- Bending link of a robot's wrist; straddles the forearm's tip and carries the tool drive. Datum: wrist centre; X toward the tool, bend axis along Y, mm.
- Near side: bend reducer's flange on Y −72, pilot 128, twelve M6 on a 148 circle, and on its +X point a 6 mm pin.
- Far side: seal and bearing, both 85 outside, from Y 35 to 52.
- Tool reducer on X 122: boss 104 across and 8 long, seven M6 at 45° steps on 121, none on +Y; a 6 mm pin at Y −55.9, Z −23.2.
- Gear block on Y 49: four M4 at X 65 and 81, Z ±27; two 4 mm pins at X 73, Z ±27. Its shaft slants from there to the tool axis.
- Gear cover on Y 57: eight M4.
- Zero gauge: 4 mm holes, 6 deep, on top of the near ring at X 0, Y −59 and under the nose at X 98, Y 0.
- The forearm's tip fills Y −44 to 33 and ends at X 50. Its neck is 70 high; bend ±125°.
- 35 kg payload; bending torque 368 N m peak.
- Grease inside, IP67 outside; 400 a year.

The two bend-axis seats must line up across a gap that the forearm fills. So I make one fork-shaped casting and bore both seats in one set-up; two bolted cheeks would have to be aligned each time. A356 keeps weight off the end of the arm. It also grows more than a steel ring when warm: a seat 0.01 mm tight, as is usual in steel, would free the far bearing's ring after about 12 °C of warming. So I bore that seat to 84.97 mm, 0.03 tight, which holds the ring through about 37 °C.

The mould parts through the plane of the three axes, and one core forms the gear room with its window to the far side. Walls round the gap have 1° of draft.

The nose is 136 mm across, for the tool reducer. Its inner flanks are cut back to 2 mm off the line that the forearm's neck takes at 125°, so the wrist folds without touching.

The near ring is 166 mm across, just enough for the 148 screw circle. The gear block gets a machined ledge 8 mm below the cover's face, with M4 threads only 9 deep to leave metal under them.

The model, in build123d:

```python
"""Wrist body."""

import math
from collections import namedtuple
from functools import cache
from build123d import *

RANGES = {"S": (-180, 180), "L": (-90, 135), "U": (-80, 206), "R": (-360, 360), "B": (-125, 125), "T": (-360, 360)}
STOCK = 3  # machining allowance on castings
LEAD_IN = 0.5
DRIVE_FIT = 0.03  # interference of a bearing's seat in aluminium, which outgrows the steel ring when warm
DOWEL, SMALL_DOWEL = (6, 16), (4, 12)  # ISO 2338
HOME_PIN = (4, 6)  # a reamed hole on each side of every axis; at zero a two-pin gauge drops into both
PT_1_8, PT_1_4, PT_3_8 = 9.7, 13.2, 16.7  # JIS B 0203 pipe threads
PITCH = {3: 0.5, 4: 0.7, 5: 0.8, 6: 1, 8: 1.25, 10: 1.5, 12: 1.75, 16: 2, PT_1_8: 0.9, PT_1_4: 1.35, PT_3_8: 1.35}
Flat = namedtuple("Flat", "name ratio carrier length case circle count inner_circle inner_count inner_first dowels shaft kg")
B_UNIT = Flat("B reducer", 80, 96, 48, ((128, 3, 28), (166, 28, 38), (128, 38, 42)), 148, 12, 78, 8, 22.5, (0, 0), 32, 4.6)
T_UNIT = Flat("T reducer", 50, 84, 47, ((108, 5, 23), (136, 23, 39), (104, 39, 47)), 121, 8, 66, 6, 15, (157.5, 45), 32, 3.4)
BEARINGS = {"6814": (70, 90, 10), "6813": (65, 85, 10), "6909": (45, 68, 12), "6807": (35, 47, 7), "6905": (25, 42, 9), "6805": (25, 37, 7), "6902": (15, 28, 7), "6802": (15, 24, 5)}
CASE_DRAFT = 1
TIP_NEAR = -44
FORK_NEAR, FORK_FAR, COVER_Y, LEDGE_Y, BRIDGE_X = -46, 35, 57, 49, 66
NOSE_R = 68
NOSE_X = 122
BLOCK_SCREWS, BLOCK_DOWELS = ([(x, z) for x in row for z in (27, -27)] for row in ((65, 81), (73,)))
SIDES = {"+X": Vector(1, 0, 0), "-X": Vector(-1, 0, 0), "+Y": Vector(0, 1, 0), "-Y": Vector(0, -1, 0), "+Z": Vector(0, 0, 1), "-Z": Vector(0, 0, -1)}
CUT = Mode.SUBTRACT


def polar(r, angle, centre=(0, 0)):
    return centre[0] + r * math.cos(math.radians(angle)), centre[1] + r * math.sin(math.radians(angle))


def circle_of(d, count, first=0, centre=(0, 0)):
    return [polar(d / 2, first + 360 * k / count, centre) for k in range(count)]


def flipped(centres):
    return [(u, -v) for u, v in centres]


def point(axis, level, uv):
    """A sketch across X is drawn in (y, z), across Y in (x, z), across Z in (x, y)."""
    u, v = uv
    return Vector({"X": (level, u, v), "Y": (u, level, v), "Z": (u, v, level)}[axis])


def upward(edges):
    face = Face(Wire(edges))
    return face if face.normal_at().Z > 0 else -face


def outline(corners):
    """A sketch through corners (u, v) or (u, v, radius)."""
    runs = []
    for before, here, after in zip(corners[-1:] + corners[:-1], corners, corners[1:] + corners[:1]):
        p = Vector(here[:2])
        if len(here) == 2:
            runs.append([p])
            continue
        a, b = (Vector(before[:2]) - p).normalized(), (Vector(after[:2]) - p).normalized()
        half = math.acos(a.dot(b)) / 2
        reach = here[2] / math.tan(half)
        runs.append([p + a * reach, p + (a + b).normalized() * (here[2] / math.sin(half) - here[2]), p + b * reach])
    return joined(runs)


def joined(runs):
    """A sketch of corners (one point) and arcs (three points), with straight lines between them."""
    edges = []
    for run, following in zip(runs, runs[1:] + runs[:1]):
        if len(run) == 3:
            edges.append(Edge.make_three_point_arc(*run))
        if (Vector(run[-1]) - Vector(following[0])).length > 1e-6:
            edges.append(Edge.make_line(run[-1], following[0]))
    return upward(edges)


def belt(circles):
    """A sketch laid like a belt, anticlockwise round circles (u, v, radius); a negative radius is a hollow."""
    normals = [math.degrees(math.atan2(b[1] - a[1], b[0] - a[0]) - math.acos((a[2] - b[2]) / math.dist(a[:2], b[:2]))) for a, b in zip(circles, circles[1:] + circles[:1])]
    runs = []
    for (u, v, r), start, end in zip(circles, normals[-1:] + normals[:-1], normals):
        sweep = (end - start) % 360 if r > 0 else -((start - end) % 360)
        runs.append([polar(r, start + sweep * f, (u, v)) for f in (0, 0.5, 1)])
    return joined(runs)


def oblong(u0, u1, v0, v1, r=0):
    return outline([(u, v, r) if r else (u, v) for u, v in ((u0, v0), (u1, v0), (u1, v1), (u0, v1))])


def disc(d, centre=(0, 0)):
    return Pos(*centre) * Face(Wire.make_circle(d / 2))


def pad(axis, start, end, sketch, draft=0, mode=Mode.ADD):
    """Extrudes one sketch, or several, along an axis from start to end."""
    way = SIDES["+" + axis] * math.copysign(1, end - start)
    plane = Pos(point(axis, start, (0, 0))) * {"X": Plane.YZ, "Y": Plane.XZ, "Z": Plane.XY}[axis].location
    faces = [plane * face for face in (sketch if isinstance(sketch, list) else [sketch])]
    extrude([face if face.normal_at().dot(way) > 0 else -face for face in faces], abs(end - start), dir=way, taper=draft, mode=mode)


def spin(profile, axis="Z", centres=((0, 0),), mode=Mode.ADD):
    """Revolves a profile of (radius, level) corners, or a sketch of one, about an axis through each centre."""
    along, across = SIDES["+" + axis], SIDES["+Y" if axis == "X" else "+X"]
    sketch = profile if isinstance(profile, Face) else outline(profile)
    for centre in centres:
        origin = point(axis, 0, centre)
        revolve(Plane(origin, across, across.cross(along)).location * sketch, Axis(origin, along), mode=mode)


Holes = namedtuple("Holes", "kind up mouths d depth")


def holes(kind, side, level, centres, d, depth):
    return Holes(kind, SIDES[side], [point(side[1], level, c) for c in centres], d, depth)


def dowel_holes(side, level, centres, pin=DOWEL):
    return holes("ream", side, level, centres, pin[0], pin[1] / 2 + 1)


def home_hole(side, level, centre):
    return holes("ream", side, level, [centre], *HOME_PIN)


def tap_drill(h):
    return h.d - PITCH[h.d], h.depth + 3 * PITCH[h.d]


def machine(table):
    """Cuts a table of holes from the piece being built."""
    for h in table.values():
        r, over = h.d / 2, 0 if h.kind == "groove" else 0.5
        wall = [(r + LEAD_IN, over), (r + LEAD_IN, 0), (r, -LEAD_IN)] if h.kind == "seat" else [(r, over)]
        floor = [(r, 0), (0, -r)] if h.kind == "countersink" else [(r, -h.depth), (0, -h.depth)]
        if h.kind == "tap":
            core, deep = tap_drill(h)
            floor = [(r, -h.depth), (core / 2, -h.depth), (core / 2, -deep), (0, -deep)]
        tool = Solid.revolve(Plane.XZ.location * outline([(0, over)] + wall + floor), 360, Axis.Z)
        add([Plane(mouth, z_dir=h.up).location * tool for mouth in h.mouths], mode=CUT)


def case_dowel(unit, first=0, centre=(0, 0)):
    """One diamond pin clocks each reducer's case to this part."""
    return [polar(unit.circle / 2, first + (unit.dowels[0] if isinstance(unit, Flat) else 0), centre)]


def outer_bolts(unit):
    bolts = circle_of(unit.circle, unit.count, 0 if unit is T_UNIT else 180 / unit.count)
    return bolts[1:] if unit is T_UNIT else bolts


RING_Y = TIP_NEAR - B_UNIT.case[1][1]
COVER_SCREWS = [(x, s * z) for x, z in ((-40, 42), (24, 45), (70, 42), (100, 40.5)) for s in (1, -1)]
WRIST_CLAMPS = outer_bolts(B_UNIT)[2:10]
WRIST_HOLES = {
    "B reducer pilot": holes("seat", "-Y", RING_Y, [(0, 0)], B_UNIT.case[0][0], FORK_NEAR - RING_Y + 1),
    "B reducer screws": holes("tap", "-Y", RING_Y, outer_bolts(B_UNIT), 6, 16),
    "clamping holes": holes("drill", "-Y", RING_Y, WRIST_CLAMPS, 5, FORK_NEAR - RING_Y + 1),
    "B reducer dowel": dowel_holes("-Y", RING_Y, case_dowel(B_UNIT)),
    "gear ledge": holes("seat", "+Y", COVER_Y, [(72, 0)], 74, COVER_Y - LEDGE_Y),
    "bearing seat": holes("seat", "+Y", COVER_Y, [(0, 0)], BEARINGS["6813"][1] - DRIVE_FIT, COVER_Y - FORK_FAR + 1),
    "block screws": holes("tap", "+Y", LEDGE_Y, BLOCK_SCREWS, 4, 9),
    "block dowels": dowel_holes("+Y", LEDGE_Y, BLOCK_DOWELS, SMALL_DOWEL),
    "cover screws": holes("tap", "+Y", COVER_Y, COVER_SCREWS, 4, 12),
    "T reducer pilot": holes("seat", "+X", NOSE_X, [(0, 0)], T_UNIT.case[2][0], 8.5),
    "T reducer screws": holes("tap", "+X", NOSE_X, outer_bolts(T_UNIT), 6, 11),
    "T reducer dowel": dowel_holes("+X", NOSE_X, flipped(case_dowel(T_UNIT))),
    "B home": home_hole("+Z", B_UNIT.case[1][0] / 2, (0, -59)),
    "T home": home_hole("-Z", -NOSE_R, (98, 0)),
}


def cover_sketch():
    return outline([(-50, -52, 14), (30, -52, 60), (NOSE_X - 4, -46, 8), (NOSE_X - 4, 46, 8), (30, 52, 60), (-50, 52, 14), (-51, 0, 400)])


@cache
def wrist_skin():
    heel, ring_r, swing = BRIDGE_X - 11, B_UNIT.case[1][0] / 2, math.radians(180 - RANGES["B"][1])
    flank = lambda x: (x * math.sin(swing) - 37) / math.cos(swing)  # clears the forearm's neck at full bend

    def relieve(sketch):
        """Leaves draft on the walls round a gap."""
        for end in (90, -90):
            pad("Z", 0, end, sketch, -CASE_DRAFT, CUT)

    with BuildPart() as nose:
        pad("X", heel, NOSE_X, disc(2 * NOSE_R))
        pad("Y", -80, COVER_Y, outline([(heel, flank(heel)), (heel, -flank(heel)), (NOSE_X, -flank(NOSE_X)), (NOSE_X, flank(NOSE_X))]), mode=Mode.INTERSECT)
        relieve(outline([(0, -80), (BRIDGE_X, -80), (BRIDGE_X, 22), (heel, FORK_FAR), (0, FORK_FAR)]))
    with BuildPart() as skin:
        pad("Y", FORK_NEAR, RING_Y + 8, belt([(0, 0, ring_r - 2), (92, -28, 18), (92, 28, 18)]), 25)
        relieve(oblong(-100, NOSE_X, -100, RING_Y + 8))
        pad("Y", FORK_FAR, COVER_Y, cover_sketch())
        spin([(0, RING_Y), (ring_r, RING_Y), (ring_r, FORK_NEAR, 2), (0, FORK_NEAR)], "Y")
        relieve(oblong(-100, NOSE_X, FORK_NEAR, FORK_FAR))
        add(nose.part)
    return skin.part


@cache
def wrist_room():
    """The gear room and its window to the far cover."""
    with BuildPart() as room:
        spin([(0, 71.5), (26, 71.5, 3), (46, 92, 8), (46, NOSE_X + 6), (0, NOSE_X + 6)], "X")
        pad("Y", 10, COVER_Y + 6, outline([(74, -21), (86, -21), (88, -28), (112, -28, 6), (112, 28, 6), (88, 28), (86, 21), (74, 21)]))
        pad("Z", -19.5, 19.5, outline([(30, COVER_Y + 6), (30, LEDGE_Y), (47, LEDGE_Y), (62, 40), (66, 34), (76, 27), (80, 18), (80, COVER_Y + 6)]))
        pad("Y", RING_Y - 6, FORK_NEAR + 1, disc(B_UNIT.case[0][0] - 2 * STOCK))
        pad("Y", FORK_FAR - 1, COVER_Y + 6, disc(BEARINGS["6813"][1] - 2 * STOCK))
    return room.part


with BuildPart() as body:
    add(wrist_skin())
    add(wrist_room(), mode=CUT)
    machine(WRIST_HOLES)

result = body.part
```
